- Purpose: carries one rotor of a quadcopter out from a central hub.
- Datum: the craft's middle, distances measured outward along the arm.
- Hub: a socket 10.3 mm square from 14 mm (blind end) to 50 mm, with a level M3 cross bolt at 42 mm.
- Leg: clamped on by a level M3 cross bolt at 104 mm.
- Motor mount: a channel 10.2 mm wide from 208 to 248 mm, with level M3 cross bolts at 219 and 237 mm. The motor's axis is at 260 mm, and the arm must end before it.
- Load: 15 N upward at the motor. From the hub's mouth outward the arm may bend 2 mm.
- Weight: 30 g at most.
- 20 a year. The workshop has a saw and a drill, and no machining.

Stiffness and weight pull against each other here. A solid 10 mm aluminium bar is stiff but weighs 65 g. A square tube of 10 x 10 x 1 mm weighs 23 g.

Over the 210 mm from the hub's mouth to the motor it bends 15 x 210³ / (3 x 69,000 x 492) = 1.4 mm. A 0.5 mm wall would bend 2.3 mm, too much. Stress at the mouth is 3,150 / 98 = 32 MPa, which 6063-T6 carries easily.

The tube is sawn to 240 mm, so it runs from the socket's blind end at 14 mm to 254 mm, 6 mm short of the motor's axis. Four 3.4 mm holes go through both side walls in one jig, which keeps the bolts of all arms in line. They sit at mid-height, where bending stress is lowest. Ends and holes are deburred by hand, and the tube stays bare.

The part in build123d (millimetres):

```python
"""Arm. Square tube along x; its origin is the middle of the craft."""

from build123d import *

M3_HOLE = 3.4
TUBE, TUBE_WALL = 10, 1
TUBE_START, TUBE_LENGTH = 14, 240  # inner end
HUB_BOLT_R = 42
BRACKET_R = 104
MOUNT_BOLT_R = (219, 237)
ARM_CROSS_HOLES = (HUB_BOLT_R, BRACKET_R, *MOUNT_BOLT_R)

# Ends and holes are deburred by hand and drawn sharp
with BuildPart() as arm:
    with BuildSketch(Plane.YZ.offset(TUBE_START)):
        Rectangle(TUBE, TUBE)
        Rectangle(TUBE - 2 * TUBE_WALL, TUBE - 2 * TUBE_WALL, mode=Mode.SUBTRACT)
    extrude(amount=TUBE_LENGTH)
    with Locations(*[(r, 0) for r in ARM_CROSS_HOLES]):
        Cylinder(M3_HOLE / 2, 2 * TUBE, rotation=(90, 0, 0), mode=Mode.SUBTRACT)

result = arm.part
```
